Job: hinge pin for the knee of a motion machine, two per machine, 1,200 a year. Datum: the middle of the 1 mm gap between the hinge's halves; plus is outward.

- Calf half: +0.5 to +12, turns on a flanged bush of 10 mm bore.
- Thigh half: -0.5 to -12. The pin must turn with it at an exact angle, and it can be bored to suit.
- An angle sensor's cam has a groove 13.05 mm wide, from +14 to +16.5, that the pin must drive. The sensor's own 6 mm shaft ends at +14 on the same axis and must not touch.
- A plastic cap covers the inner side; its 3.1 mm stem reaches 4.2 mm in from -12.

The frame tries to bend the hinge sideways with 21 N m. No grease, frequent wiping.

Bending decides the material. Where the pin enters the thigh half its shank is 9 mm across, with 72 mm³, so 21 N m gives about 290 MPa. I turn it from 420 stainless bar that is bought tempered, with a yield of 600 MPa; it needs no heat treatment afterwards.

The journal is 9.98 mm for the bush. It steps down to a 9.025 mm shank that is pressed in up to the shoulder, and a 3 mm cross hole, 5 mm past that shoulder, takes a pin that fixes the angle. Its reaming jig holds the part by the head's flats, so flats and hole agree.

A 16 mm head keeps the calf half on with 0.2 mm of float. Flats 13 mm apart drive the cam's groove, and a recess 8 mm wide and 3.2 deep clears the sensor's shaft. A 3 mm hole in the other end grips the cap's stem.

The part in CadQuery (millimetres):

```python
"""Knee pin. It is pressed into the thigh's knuckle up to its shoulder, and pinned. The near one turns the sensor's cam by the flats of its head."""

import cadquery as cq

SIDES = (-1, 1)  # the head's two flats
LEAD_IN = 0.5

BUSH_FLANGE_T = 1  # of the pivots' and the knee's bushes
KNUCKLE_T = 12
KNEE_PIN_D, KNEE_HEAD, KNEE_HEAD_FLATS, KNEE_FLATS_START, KNEE_HEAD_END = 9.98, 16, 13, 13.6, 16.5
KNEE_FLOAT, KNEE_SHANK, KNEE_PRESS, KNEE_HOLE, KNEE_RECESS = 0.2, 9, 0.025, (3, 3.9), (8, 3.2)
CROSS_PIN = 3
CROSS_PIN_AT = 5.5

KNEE_SEAT, KNEE_TIP, KNEE_SHANK_R = -BUSH_FLANGE_T / 2, LEAD_IN - KNUCKLE_T, (KNEE_SHANK + KNEE_PRESS) / 2
KNEE_PIN_OUTLINE = [
    (0, KNEE_HEAD_END), (KNEE_HEAD / 2 - LEAD_IN, KNEE_HEAD_END), (KNEE_HEAD / 2, KNEE_HEAD_END - LEAD_IN), (KNEE_HEAD / 2, KNUCKLE_T + KNEE_FLOAT),
    (KNEE_PIN_D / 2, KNUCKLE_T + KNEE_FLOAT), (KNEE_PIN_D / 2, KNEE_SEAT), (KNEE_SHANK_R, KNEE_SEAT),
    (KNEE_SHANK_R, KNEE_TIP + LEAD_IN), (KNEE_SHANK_R - LEAD_IN, KNEE_TIP), (0, KNEE_TIP),
]

flats = (
    cq.Workplane("XY", origin=(0, 0, KNEE_FLATS_START))
    .pushPoints([(side * (KNEE_HEAD_FLATS + KNEE_HEAD) / 2, 0) for side in SIDES])
    .rect(KNEE_HEAD, KNEE_HEAD)
    .extrude(KNEE_HEAD)
)
cross_hole = cq.Workplane("XZ", origin=(0, 0, -CROSS_PIN_AT)).circle(CROSS_PIN / 2).extrude(KNEE_SHANK, both=True)

pin = (
    cq.Workplane("XZ")
    .polyline(KNEE_PIN_OUTLINE)
    .close()
    .revolve(360, (0, 0, 0), (0, 1, 0))
    .faces("<Z").workplane().hole(*KNEE_HOLE)
    .faces(">Z").workplane().hole(*KNEE_RECESS)
    .cut(flats)
    .cut(cross_hole)
)

result = pin
```
